- Stiffens a folded aluminium angle bracket that holds up a guide post.
- The bracket is of aluminium 5052-H32 sheet, 40 mm wide and 5 mm thick, with an inside bend radius of 7 mm.
- Datum: the corner where the legs' inside faces would meet. The long leg runs 125 mm from it and the short leg 95 mm.
- Each leg has one M8 screw with a 14 mm head, 111 mm out on the long leg and 81 mm out on the short one. A key must reach both.
- When the vehicle leans on the post, the long leg's screw is pushed square to the leg with 640 N.
- Salt spray.
- 40 a year, eight for each product.

Without help, the leg bends at the fold: 640 N on a lever of 104 mm, over a 40 × 5 mm strip of 167 mm³, makes about 400 MPa. That is far past what this sheet stands. A web between the legs leaves only the last stretch to bend.

I cut the rib from the same 5 mm sheet as the bracket and weld it along the middle. It runs 92 mm up the long leg and 62 mm along the short one. On both it stops 19 mm short of the screw's centre, which leaves 12 mm beside the head. The leg now bends over 19 mm, at 73 MPa. That leaves little in hand, because the weld softens the sheet beside it to a yield of 65 to 90 MPa: the surface may just begin to yield. At 65 MPa the whole section, with a plastic modulus of 250 mm³, gives way at about 850 N, so the leg still holds the 640 N.

The inner corner is cut off by 9 mm to clear the bend radius. The two tips end in 3 mm flats, not points, which would burn away in welding.

The part in build123d (millimetres):

```python
"""Bracket rib."""

from collections import namedtuple
from math import radians
from build123d import *

Z = Vector(0, 0, 1)
BRACKET_T = 5
RIB_LONG, RIB_SHORT, RIB_CORNER = 92, 62, 9
Blank = namedtuple("Blank", "flat t radius bends base", defaults=(0, (), (0, 0)))


def k_factor(t, radius):
    return 0.38 if radius <= t else 0.43


def allowance(t, radius, angle=90):
    return radians(abs(angle)) * (radius + k_factor(t, radius) * t)


def fold(blank):
    """Adds a sheet piece: its flat on z = 0, folded along each bend in turn from the base outward."""
    strips = []
    for bend in blank.bends:
        a, b = Vector(bend.start), Vector(bend.end)
        step = Z.cross((b - a).normalized()) * allowance(blank.t, blank.radius, bend.angle)
        strips.append((a - step / 2, b - step / 2, step))
    face = blank.flat.face()
    leaves = face.cut(*[Face(Wire.make_polygon([a, b, b + step, a + step])) for a, b, step in strips]).faces() if strips else [face]

    def leaf_at(point):
        return min(range(len(leaves)), key=lambda k: leaves[k].distance_to(point))

    places, solids = {leaf_at(Vector(blank.base)): Location()}, []
    for bend, (a, b, step) in zip(blank.bends, strips):
        parent, axis = places[leaf_at((a + b) / 2)], Axis(a + Z * (blank.t + blank.radius if bend.angle > 0 else -blank.radius), (b - a) * bend.angle)
        edge = Face(Wire.make_polygon([a, b, b + Z * blank.t, a + Z * blank.t]))
        solids.append(parent * Solid.revolve(edge, abs(bend.angle), axis))
        places[leaf_at((a + b) / 2 + step)] = parent * turned_about(axis, abs(bend.angle)) * Pos(-step)
    add(solids + [place * Solid.extrude(leaves[k], Z * blank.t) for k, place in places.items()])


def turned_about(axis, angle):
    return Pos(axis.position) * Location((0, 0, 0), axis.direction, angle) * Pos(-axis.position)


def flat_bracket_rib():
    with BuildSketch() as flat:
        Polygon((RIB_CORNER, 0), (RIB_LONG, 0), (RIB_LONG, 3), (3, RIB_SHORT), (0, RIB_SHORT), (0, RIB_CORNER), align=None)
    return Blank(flat.sketch, BRACKET_T, base=(RIB_SHORT / 3, RIB_SHORT / 3))


with BuildPart() as rib:
    fold(flat_bracket_rib())

result = rib.part
```
